- Holds down the end of the glass tape that binds the magnets to a servo motor's rotor.
- Datum: the end face of the rotor's aluminium rim, measured inward along the rotor.
- Seat: 80 mm across. The first 2 mm is bare rim, then comes epoxy-wet tape up to 8.5 mm, where the tape starts to climb to 82 mm.
- The rim's own bore is 73 mm.
- The stator, 84 mm in the bore, is lowered over the rotor, so stay inside 83 mm.
- 5,000 rpm, warm running, beside the ends of strong magnets that must not lose flux to it.
- Needed: 3,000 a year, two per motor.

Only 1.5 mm of radial room is left over the seat, so the ring must be thin, strong and non-magnetic. Stainless 304 is all three. It is turned on the end of a tube and parted off, which wastes little metal.

The bore is 79.92 mm, 0.08 mm under the seat. Warmed by 130 K it opens 80 x 17e-6 x 130 = 0.18 mm, slips over the wet tape and grips as it cools. Tape and ring then cure together.

The wall is 1 mm, so the outside is 81.9 mm and never stands above the tape on the magnets. The ring covers 7.5 mm of the seat: 2 mm on metal, which centres it, and 5.5 mm on tape. It stops 1 mm short of the climb.

A 1 mm lip turns in over the rim's end face. It stops the ring at the right depth. A small chamfer at the mouth keeps the edge from cutting the glass.

The model, in OpenSCAD:

```openscad
// Bandage ring. The rim's end face is z = 0 and z points outward, so depths measured inward along the rotor are negative here.

$fn = 240;

CORE_D = 75;
MAGNET_T = 3;
BANDAGE_T = 0.5;
RIM_BORE = 73;
RIM_STEP = 1;
RING_L = 8.5;
RING_T = 1;
RING_SHRINK = 0.08;
RING_CHAMFER = 0.3;

MAGNET_R = CORE_D / 2 + MAGNET_T;
RIM_R = MAGNET_R - RIM_STEP;
RING_BORE_R = RIM_R + BANDAGE_T - RING_SHRINK / 2;

RING_OUTSIDE = [
    [RING_BORE_R + RING_T, RING_T - RING_L],
    [RING_BORE_R + RING_T, RING_T]
];
RING_INSIDE = [
    [RIM_BORE / 2 + 0.5, RING_T],
    [RIM_BORE / 2 + 0.5, 0],
    [RING_BORE_R, 0],
    [RING_BORE_R, RING_T - RING_L + RING_CHAMFER],
    [RING_BORE_R + RING_CHAMFER, RING_T - RING_L]
];

module ring() {
    rotate_extrude()
        polygon(concat(RING_OUTSIDE, RING_INSIDE));
}

ring();
```
